An air-line block with its valves or gauges must hang from a test vehicle's floor, so that its thin tubes do not carry it. Measured outward from the vehicle's axis, the block's two M5 screws come up from below at 248 and 290 mm. The floor begins only at 460 mm and has M5 threads at 480 and 540 mm, all on one line; a leg bracket blocks the way from 558 mm. The floor's underside is 15 mm above the block's top. At 265 mm, a 17 mm round plug head stands 16 mm to one side of that line. In a landing the block pulls down with 100 N. Two such hangers are needed each year.

The piece is a short cantilever with four holes in a row, so a length of flat bar does it: 6061, 12 x 15 mm, sawn to 312 mm, drilled and tapped.

Standing the 15 mm side upright fills the gap between block and floor exactly, without spacers, and gives the most stiffness. The 12 mm width leaves 1.5 mm to the plug's head.

The worst section is at the first floor screw, where a 5.5 mm hole leaves 6.5 mm of width. With the load at 269 mm, the stress is 100 x 211 / (6.5 x 15² / 6) = 87 MPa, about a third of the metal's yield.

The two inner holes are tapped through, since the block's screws come from below. The bar ends at 550 mm, 8 mm short of the leg bracket.

CAD program (OpenSCAD, mm):

```openscad
// Block hanger.

$fn = 96;

BASE_Z = 280;
LINE_BLOCK_Z = 216;
LINE_BLOCK_H = 49;
HANGER_W = 12;
HANGER_BLOCK_SCREWS = [248, 290];
HANGER_BASE_SCREWS = [480, 540];
THREAD_D = 5;    // M5 tapped
CLEAR_D = 5.5;   // M5 clearance
eps = 1;

HANGER_Z = LINE_BLOCK_Z + LINE_BLOCK_H;
HANGER_FROM = HANGER_BLOCK_SCREWS[0] - 10;
HANGER_TO = HANGER_BASE_SCREWS[1] + 10;
HANGER_H = BASE_Z - HANGER_Z;

module holes(screws, d) {
    for (x = screws)
        translate([x, 0, HANGER_Z - eps])
            cylinder(d = d, h = HANGER_H + 2 * eps);
}

difference() {
    translate([HANGER_FROM, -HANGER_W / 2, HANGER_Z])
        cube([HANGER_TO - HANGER_FROM, HANGER_W, HANGER_H]);
    holes(HANGER_BLOCK_SCREWS, THREAD_D);
    holes(HANGER_BASE_SCREWS, CLEAR_D);
}
```
